Inside a robot's wrist, a belt pulley has to drive a mitre gear on the same axis. Please design the shaft between them. Distances run outward from the mitre gears' common apex.

- Mitre gear: bore 8 mm with a 3 mm keyway, back face at 23 mm, and a 0.5 mm shim, 14 mm across, behind it. The other gear's shaft end comes to 10 mm from the apex on its own axis.
- Two ball bearings 10 × 22 × 6 mm, at 25 to 31 mm and 58 to 64 mm. The outer rings rest in the housing against shoulders between them. A 0.2 mm shim outside the second one sets the end float.
- Pulley: bore 10 mm with a 3 mm keyway, from 65.2 to 84.7 mm, belt centred at 78.3 mm.
- An M3 set screw in each hub, at 18.5 mm in the gear and 68.5 mm in the pulley, bears on the key and keeps the hub from sliding off.

The shaft passes 0.7 N·m at up to 5,100 rpm, both ways, and the belt pulls with 120 N. The gears are greased, the belt runs dry, and both are sealed from outside. We make 500 wrists a year.

The belt hangs outside the bearings and the drive reverses all day, so I take 42CrMo4, bought quenched and tempered, and turn it from bar. It is 74.5 mm long, from 10 to 84.5 mm.

A collar of 12.5 mm between 23.5 and 25 mm does two jobs: the mitre gear's shim rests on one side, the first bearing's inner ring on the other. The gear's seat is 7.99 mm. The bearings sit on 10.01 mm, a light press, and the pulley's seat is eased to 9.99 mm so that it slides on.

A circlip groove begins at 64.2 mm, just outside the 0.2 mm shim. The ring holds the shaft endways and gives the pulley its stop at 65.2 mm. The weakest section is the key seat under the gear: 70 N of tooth force × 12 mm gives about 23 MPa.

Keys carry the torque. Their seats are milled 1.8 mm deep, 10 mm long under the gear and 16 mm under the pulley.

CAD program (build123d, mm):

```python
"""J6 cross shaft."""

from functools import cache
from typing import NamedTuple
from build123d import *

UP, DOWN, NEAR, FAR, FRONT, REAR = (Vector(v) for v in ((0, 0, 1), (0, 0, -1), (0, -1, 0), (0, 1, 0), (1, 0, 0), (-1, 0, 0)))
LEAD = 0.5  # lead-in chamfer of seats and spigots
JOURNAL_GRIP = 0.01


def level(z, x=0, y=0):
    return Plane(origin=(x, y, z), x_dir=FRONT, z_dir=UP)


def half_section(*steps):
    """Half the section of a round piece about Z, from (diameter, z) pairs."""
    return Face(Wire.make_polygon([(d / 2, 0, z) for d, z in steps]))


def round_body(plane, *steps):
    return plane * Solid.revolve(half_section(*steps), 360, Axis.Z)


class Key(NamedTuple):
    """A parallel key DIN 6885 A, with the depths of its seat in the shaft and its way in the hub"""
    width: float
    length: float
    seat: float
    way: float


SLIM_KEY = Key(3, 16, 1.8, 1.4)
MITRE_KEY = Key(3, 10, 1.8, 1.4)
SHAFT_BEARING = (10, 22, 6)
BODY_NEAR_Y = -31
TRUNNION_PILOT = 6
TRUNNION_END = 33
MITRE_BACK = 23
MITRE_BORE = 8
MITRE_SHIM, END_SHIM = (8, 14, 0.5), (10, 16, 0.2)  # DIN 988, picked on the bench to set each mitre gear within 0.05, and the cross shaft's end float
CROSS_SHAFT = (10, 84.5)  # from and to, outward from the mitre gears' apex


def ring_section(outside, bore):
    return half_section(*outside, *bore[::-1])


@cache
def parallel_key(key):
    with BuildPart() as piece:
        with BuildSketch(Plane.YZ):
            SlotOverall(key.length, key.width, rotation=90)
        extrude(amount=key.width)
    return piece.part


def key_place(diameter, key, start):
    """In its seat on the +x side of a shaft, from start upward."""
    return Pos(diameter / 2 - key.seat, 0, start + key.length / 2)


SHAFT_CLIP = (9.6, 1, 1.1)


def clip_groove(clip, z):
    return round_body(level(z), (clip[0], 0), (clip[0] + 4, 0), (clip[0] + 4, clip[2]), (clip[0], clip[2]))


CROSS_COLLAR, CROSS_OUTER = -BODY_NEAR_Y - TRUNNION_PILOT, TRUNNION_END - BODY_NEAR_Y  # outer faces of its two bearings
CROSS_CLIP_Z, MITRE_SHOULDER = CROSS_OUTER + END_SHIM[2], MITRE_BACK + MITRE_SHIM[2]
CROSS_JOURNAL, HUB_PLAY = SHAFT_BEARING[0] + JOURNAL_GRIP, 0.01  # the second is off the seats of gear and pulley
CROSS_OUTSIDE = [(MITRE_BORE - 1, CROSS_SHAFT[0]), (MITRE_BORE - HUB_PLAY, CROSS_SHAFT[0] + LEAD), (MITRE_BORE - HUB_PLAY, MITRE_SHOULDER), (12.5, MITRE_SHOULDER), (12.5, CROSS_COLLAR), (CROSS_JOURNAL, CROSS_COLLAR),
                 (CROSS_JOURNAL, CROSS_CLIP_Z), (SHAFT_BEARING[0] - HUB_PLAY, CROSS_CLIP_Z + SHAFT_CLIP[2]), (SHAFT_BEARING[0] - HUB_PLAY, CROSS_SHAFT[1] - LEAD), (SHAFT_BEARING[0] - 2 * LEAD, CROSS_SHAFT[1])]
CROSS_KEYS = [(MITRE_BORE, MITRE_KEY, CROSS_SHAFT[0] + 2), (SHAFT_BEARING[0], SLIM_KEY, CROSS_SHAFT[1] - 2 - SLIM_KEY.length)]  # diameter, key, from

with BuildPart() as shaft:
    revolve(ring_section(CROSS_OUTSIDE, [(0, z) for z in CROSS_SHAFT]), Axis.Z)
    add([clip_groove(SHAFT_CLIP, CROSS_CLIP_Z), *[key_place(*seat) * parallel_key(seat[1]) for seat in CROSS_KEYS]], mode=Mode.SUBTRACT)

result = shaft.part
```
